The steered wheel block of a small sweeping robot is split at its axle; this is the lower half. Datum: middle of the axle, x along it, z up.

- Upper half: meets this one at z 0. Its outline is a 28 mm circle cut to 19.4 mm in x, with 1.2 mm walls and open inside. Two 2.3 mm screws enter it from below at (0, ±10.6).
- Axle: 3 mm steel, greased, 160 rpm. It carries a gear 10.6 mm across between x 3.4 and 7.5.
- Wheel hubs run at x ±9.9.
- The floor lies 11 mm below the axle; keep 3 mm clear of it.
- When the drive stalls, the gear pushes the axle down with 5 N, and sideways with 18 N that both halves share.
- Hair and grit from the floor must stay off the gear.

One per robot, 200,000 a year.

A trough under the axle does both jobs: it holds the axle up and shuts out hair. It is moulded in ABS and opens straight, because the joint lies on the axle's middle.

The trough is hollow to a radius of 5.8 mm, 0.5 mm outside the gear. With a 1.2 mm wall it reaches 7 mm below the axle, so 4 mm stay free above the floor.

Its end walls, 1.2 mm thick, carry the lower halves of two 3.2 mm bores. If one of them, with the half above it, took the gear's whole 19 N, the pressure would be 19 / (3 x 1.2) = 5 MPa, which greased ABS bears for the length of a stall.

Four pegs, 1.6 mm across, rise in the corners inside the upper half's walls, and line up the half bores before the two screws are driven. Further in, at y ±8, they would meet only the flat side walls and leave 1.2 mm free across the axle. The screws in their 2.6 mm holes would then let the half bores step by 0.15 mm, and by 0.20 mm at one end if this half also turned, which is all of the axle's 0.2 mm play. So the pegs stand at x ±7.65 and y ±9.18, 0.05 mm from both the flat side walls and the curved end walls. That leaves a shift of 0.07 mm across the axle, and a turn adds 9.7 x 0.05 / 9.18 = 0.05 mm at the ends. The step is then 0.12 mm at most, and the axle keeps 0.08 mm of its play. The flat sides end at x ±9.7, 0.2 mm from the wheel hubs.

The model, in OpenSCAD:

```openscad
// Turret cap.

$fn = 192;

WALL = 1.2;
DRAFT = 1.0;
SHAFT_RUN_D = 3.2;
CLEAR_D = 2.6;
TURRET_R = 14;
TURRET_W = 19.4;
CAP_R = 5.8;
CAP_SCREWS = [[0, 10.6], [0, -10.6]];

CORNER_R = 2;
PEG_D = 1.6;
PEG_DRAFT = 5;
PEG_X = TURRET_W / 2 - WALL - 0.85;
PEG_Y = 9.18;
eps = 0.01;

// A round bar along x, longer than the turret is wide.
module across(diameter) {
    rotate([0, 90, 0])
        cylinder(h = 2 * TURRET_W, d = diameter, center = true);
}

module turret_plan(grow = 0) {
    offset(r = CORNER_R + grow)
        intersection() {
            circle(TURRET_R - CORNER_R);
            square([TURRET_W - 2 * CORNER_R, 3 * TURRET_R], center = true);
        }
}

// The turret plan drawn down from z = top; it narrows on the way by the draft.
module turret_body(grow = 0, top = 0) {
    depth = 2 * CAP_R;
    hull() {
        translate([0, 0, top - eps])
            linear_extrude(eps) turret_plan(grow);
        translate([0, 0, -depth])
            linear_extrude(eps) turret_plan(grow - depth * tan(DRAFT));
    }
}

module hollow() {
    intersection() {
        across(2 * CAP_R);
        turret_body(-WALL, eps);
    }
}

module shell() {
    intersection() {
        union() {
            across(2 * (CAP_R + WALL));
            translate([0, 0, -WALL])
                cylinder(h = 2 * WALL, r = 2 * TURRET_R);
        }
        turret_body();
    }
}

// locating pegs, 0.05 from the upper half's flat and curved walls
module pegs() {
    for (x = [-PEG_X, PEG_X], y = [-PEG_Y, PEG_Y])
        translate([x, y, -eps])
            cylinder(h = WALL + eps, r1 = PEG_D / 2,
                     r2 = PEG_D / 2 - WALL * tan(PEG_DRAFT));
}

module turret_cap() {
    difference() {
        union() {
            difference() {
                shell();
                hollow();
            }
            pegs();
        }
        for (p = CAP_SCREWS)
            translate([p[0], p[1], -WALL - eps])
                cylinder(h = WALL + 2 * eps, d = CLEAR_D);
        across(SHAFT_RUN_D);
    }
}

turret_cap();
```
